A slotted cup turns on a fixed axle and holds crimped terminals during a pull test. One small part has to keep the cup on its axle and also hold ring terminals. Heights count from the cup's inner floor.

- The axle is 10 mm thick, ends level with the floor, and has an M6 thread 10.5 mm deep.
- A spring washer under the cup pushes it up. The cup must still turn by hand.
- The cup is 55 mm wide inside. The wire leaves through a slot whose floor is 5 mm high.
- Rings for M4 studs are dropped on from above and pulled sideways with 500 N, or 1,500 N at a stall, at a height of 6 mm.
- It must not work loose, and must come out with a common tool from above.
- 300 a year.

Both jobs fit on one turned screw of 42CrMo4, nickel plated. Its head is 14 mm wide, so it overlaps the cup's bore by 2 mm all round, and it tightens on the axle's end, which leaves the cup free to turn. The head is 5 mm high, level with the slot's floor, so a ring lies flat and its wire runs out straight.

The peg is 3 mm thick and passes easily through an M4 ring. With the pull 1 mm above the head, it bends at 500 / 2.65 = 189 MPa, at a stall 566; a 0.5 mm fillet eases its root.

The pull tips the head with 500 × 6 = 3 N·m. Tightened to 5 N·m, the M6 thread gives about 4.2 kN, which keeps the joint shut to nearly 7 N·m. A stall's 9 N·m opens it on one side, so check the pin afterwards. The head has a 12 mm hexagon, 3.5 mm high, which a socket reaches inside the cup.

The part in OpenSCAD (millimetres):

```openscad
// Turret pin. Keeps the turret on its axle; tightened to 5 N m on the axle's end. Its peg takes ring terminals. z = 0 is under the head.

$fn = 96;
eps = 0.01;

PITCH = 1;  // ISO metric coarse, M6
MOUTH = 0.5;
RELIEF_W = 2;  // behind a male thread
RELIEF_R = 0.5;
PIN_THREAD = 6;
PIN_THREAD_L = 8.5;
PIN_FLATS = 12;  // a hexagon for a socket, which reaches into the cup
PIN_FLATS_H = 3.5;
PIN_HEAD_D = 14;
PIN_HEAD_H = 5;
PEG_D = 3;
PEG_H = 12;
PEG_FILLET = 0.5;

// The arc that rounds an inner corner at (x, z), a quarter turn from the angle start.
function fillet(x, z, r, start) = [
    for (i = [0 : $fn / 4])
        let (a = start + i * 360 / $fn)
        [x + r * (1 + cos(a)),
         z + r * (sin(a) - sin(start) - sin(start + 90))]
];

// The diameter of a male thread's relief, and of its chamfer's tip.
function thread_root(m, pitch) = m - 1.5 * pitch;

// Profile of a threaded end, from its shoulder at z down to the axis: relief, thread, chamfer.
function threaded_end(m, z, length, pitch) =
    let (root = thread_root(m, pitch))
    [
        each fillet(root / 2, z, RELIEF_R, 90),
        each fillet(root / 2, z - RELIEF_W, RELIEF_R, 180),
        [m / 2, z - RELIEF_W],
        [m / 2, z - length + (m - root) / 2],
        [root / 2, z - length],
        [0, z - length]
    ];

top = PIN_HEAD_H + PEG_H;

difference() {
    rotate_extrude()
        polygon([
            [0, top],
            [PEG_D / 2 - MOUTH, top],
            [PEG_D / 2, top - MOUTH],
            each fillet(PEG_D / 2, PIN_HEAD_H, PEG_FILLET, 180),
            [PIN_HEAD_D / 2 - MOUTH, PIN_HEAD_H],
            [PIN_HEAD_D / 2, PIN_HEAD_H - MOUTH],
            [PIN_HEAD_D / 2, 0],
            each threaded_end(PIN_THREAD, 0, PIN_THREAD_L, PITCH)
        ]);

    translate([0, 0, PIN_HEAD_H - PIN_FLATS_H])
        linear_extrude(PIN_FLATS_H + eps)
            difference() {
                circle(PIN_HEAD_D);
                circle(d = PIN_FLATS / cos(30), $fn = 6);
            }
}
```
